- Holds a cabinet door to a breaker shaft's cross pin, except at OFF.
- Datum: shaft axis and rear face of the door plate; x right, y up, z to the operator.
- Cross pin: 3 mm, reaching 16 mm from the axis at z 8.5 ±3. It points up at OFF and right at ON.
- Socket nose: 21 mm diameter.
- Guides: 44.6 mm apart, z 1.5 to 4.3, sloping 25° up to the right. Travel is 5.5 mm.
- A return spring, 4.2 mm outside, pushes down the slope.
- A release tab pushes right at (−34.2, −7.5), z 5.1. A padlock plunger's wedge at x −18 pushes right by 3.5 mm.
- The door must also latch when shut at ON. Door hole: 50 mm.
- Load: 450 N along z. Greased; 20,000 yearly.

The plate has a flat side that holds and a ramped side that lets the pin through, so I cast it in zinc, parted at the holding face.

It is 2.4 mm thick. The opening leaves 3.5 to 5 mm of plate behind the pin at rest, and clears the pin when the plate has moved 5.5 mm. A 6.3 mm notch passes the pin at OFF. Beside it stands a tooth that the plunger moves behind the pin. The release tab moves it the same way, so it cannot free a padlocked door.

At the rear a ramp, 27° to the pin's travel, drives the plate aside when the door shuts at ON. It stays within 24 mm of the axis, inside the door hole.

Two upright tangs back the tab and the spring's prong, and a rib bridges the notch. The sloping guides take most of a turning pin's drag at mid-sweep. Pulling while turning near OFF needs a test.

The model, in OpenSCAD:

```openscad
// Interlock plate. z = 0 is the face that holds the cross pin.

$fn = 96;
eps = 0.01;

RELEASE = 5.5;
SHAFT = 8;
CROSS_L = 20;
CROSS_REACH = CROSS_L - SHAFT / 2;
PLATE = 96;
DRAFT = 1;
LEDGES = [-16, 25];
LATCH_T = 2.4;
LATCH_PLAY = 0.3;
LATCH_LEFT = -31;
LATCH_RIGHT = 28.5;
LATCH_HALF = 22;
SLANT = 25;  // the plate slides nearly across the pin's path at mid-sweep, so that the guides take most of the drag there
TAB_TRAVEL = RELEASE * cos(SLANT);
LATCH_LIFT = RELEASE * sin(SLANT);
KEYHOLE = 22;
TOOTH_X = -2.2;
KEY_NOTCH = [6.3, 17, 2];
TOOTH_LEAD = [3, 5];
CATCH_R = CROSS_REACH + 0.6;
// behind the plate; the angle is to the pin's travel
RAMP_RISE = 6.3;
RAMP_LAND = 0.8;
RAMP_ANGLE = 27;
RAMP_ARC = [-38, 29];
TANG = [2, 9, 4.5];
PRONG = [11, 3];
LATCH_RIB = [32, 3];
TAB_Y = -7.5;
TAB_D = 4.4;
BULKHEAD_X = -39.2;
TAB_HEAD = [6.6, 2];
TAB_SEAL = [TAB_D, 8, 3];  // a foam washer, stuck to the door plate's wall at BULKHEAD_X, whose 3.4 bore hugs the tab
TAB_X = BULKHEAD_X + TAB_SEAL[2];
TANG_AT = [TAB_X + TAB_HEAD[1], TAB_Y - LATCH_LIFT / 2];
PLUNGER_D = 5.3;
PLUNGER_BACK = 4.3;
PLUNGER_PLAY = 0.2;
WEDGE_RISE = 3.5;
WEDGE_ANGLE = 33;
WEDGE_LEAD = 0.8;
LOCK_X = -18;
WEDGE_X = LOCK_X + PLUNGER_D / 2 - WEDGE_RISE;
STIRRUP_X = LOCK_X - PLUNGER_BACK - PLUNGER_PLAY;

function lean(depth, angle) = depth * tan(angle);

ramp_end = -RAMP_LAND - RAMP_RISE / tan(RAMP_ANGLE);
ramp_r = CATCH_R + RAMP_RISE;
lead_x = TOOTH_X - TOOTH_LEAD[0];
lead_z = -LATCH_T - TOOTH_LEAD[1] + 2 * 0;
plunger_slot = [WEDGE_X - STIRRUP_X + TAB_TRAVEL + LATCH_PLAY, PLUNGER_D + LATCH_LIFT + 2];

module make_dowel(d, length) {
    c = d / 10;
    hull() {
        cylinder(d = d - 2 * c, h = length);
        translate([0, 0, c]) cylinder(d = d, h = length - 2 * c);
    }
}

module rounded(size, r) {
    translate([r, r]) offset(r = r) square([size[0] - 2 * r, size[1] - 2 * r]);
}

// where the shaft stands with the tab pushed in
module released() {
    rotate(SLANT) translate([-RELEASE, 0, 0]) children();
}

// keeps what lies between two angles; the ends lean inwards below the plate
module sector(from, to, angle = 0) {
    difference() {
        children();
        translate([0, 0, -LATCH_T]) {
            rotate([angle, 0, from]) translate([-PLATE / 2, -PLATE, -PLATE / 2]) cube(PLATE);
            rotate([-angle, 0, to]) translate([-PLATE / 2, 0, -PLATE / 2]) cube(PLATE);
        }
    }
}

module outline() {
    difference() {
        union() {
            rotate(SLANT) translate([LATCH_LEFT, -LATCH_HALF])
                rounded([LATCH_RIGHT - LATCH_LEFT, 2 * LATCH_HALF], 1);
            translate([TANG_AT[0], TANG_AT[1] - TANG[1] / 2]) square(TANG[1]);
        }
        // all that the cross pin sweeps from there
        intersection() {
            released() circle(CATCH_R);
            translate([TOOTH_X, -KEYHOLE / 2]) square(PLATE);
        }
        rotate(SLANT) hull()
            for (x = [-RELEASE, 0]) translate([x, 0]) circle(d = KEYHOLE);
        translate([TOOTH_X, 0]) rounded([KEY_NOTCH[0], KEY_NOTCH[1]], KEY_NOTCH[2]);
        // for the plunger
        translate([WEDGE_X - plunger_slot[0], -LATCH_LIFT / 2 - plunger_slot[1] / 2])
            rounded(plunger_slot, 0.5);
    }
}

// the face that the wedge bears on
module wedge_face() {
    translate([0, -LATCH_LIFT / 2, 0]) rotate([90, 0, 0])
        linear_extrude(PLUNGER_D + LATCH_LIFT + 1, center = true)
            polygon([
                [WEDGE_X - eps, -WEDGE_LEAD],
                [WEDGE_X, -WEDGE_LEAD],
                [WEDGE_X + lean(WEDGE_LEAD + eps, WEDGE_ANGLE), eps],
                [WEDGE_X - eps, eps]
            ]);
}

module ramp() {
    released() sector(RAMP_ARC[0], RAMP_ARC[1], 2)
        rotate_extrude()
            polygon([
                [CATCH_R, -LATCH_T + eps],
                [CATCH_R, ramp_end],
                [ramp_r + RAMP_LAND, ramp_end],
                [ramp_r + RAMP_LAND - lean(ramp_end, DRAFT), -LATCH_T],
                [ramp_r + RAMP_LAND - lean(ramp_end, DRAFT), -LATCH_T + eps]
            ]);
}

module ramp_cone() {
    released() sector(RAMP_ARC[0] - 1, RAMP_ARC[1] + 1)
        translate([0, 0, ramp_end - eps])
            cylinder(r1 = ramp_r + lean(eps, RAMP_ANGLE), r2 = CATCH_R - lean(eps, RAMP_ANGLE),
                     h = -RAMP_LAND - ramp_end + 2 * eps);
}

// backs the tooth, and leads the pin into the notch
module tooth_lead() {
    translate([0, KEY_NOTCH[1], 0]) rotate([90, 0, 0])
        linear_extrude(KEY_NOTCH[1] - KEYHOLE / 2)
            polygon([
                [TOOTH_X, -LATCH_T + eps],
                [lead_x - 1.5, -LATCH_T + eps],
                [lead_x - 1.5, -LATCH_T],
                [lead_x - 1, lead_z],
                [lead_x, lead_z],
                [TOOTH_X, -LATCH_T]
            ]);
}

// stands on the plate and narrows upwards
module drafted(height) {
    hull() {
        translate([0, 0, -eps]) linear_extrude(eps) children();
        linear_extrude(height) offset(delta = -lean(height, DRAFT)) children();
    }
}

difference() {
    union() {
        translate([0, 0, -LATCH_T]) linear_extrude(LATCH_T) outline();
        ramp();
    }
    wedge_face();
    ramp_cone();
}
tooth_lead();

// seats for tab and spring, and a rib that bridges the notch
translate([TANG_AT[0], TANG_AT[1] - TANG[1] / 2, 0])
    drafted(TANG[2]) square([TANG[0], TANG[1]]);
rotate(SLANT) {
    translate([LATCH_RIGHT - TANG[0], -TANG[1] / 2, 0])
        drafted(TANG[2]) square([TANG[0], TANG[1]]);
    translate([(LEDGES[0] + LEDGES[1] - RELEASE - LATCH_RIB[0]) / 2,
               (KEY_NOTCH[1] + LATCH_HALF - LATCH_RIB[1]) / 2, 0])
        drafted(TANG[2]) rounded(LATCH_RIB, 1);
    translate([LATCH_RIGHT - 1, 0, 0]) rotate([0, 90, 0])
        make_dowel(PRONG[1], PRONG[0] + 1);
}
```
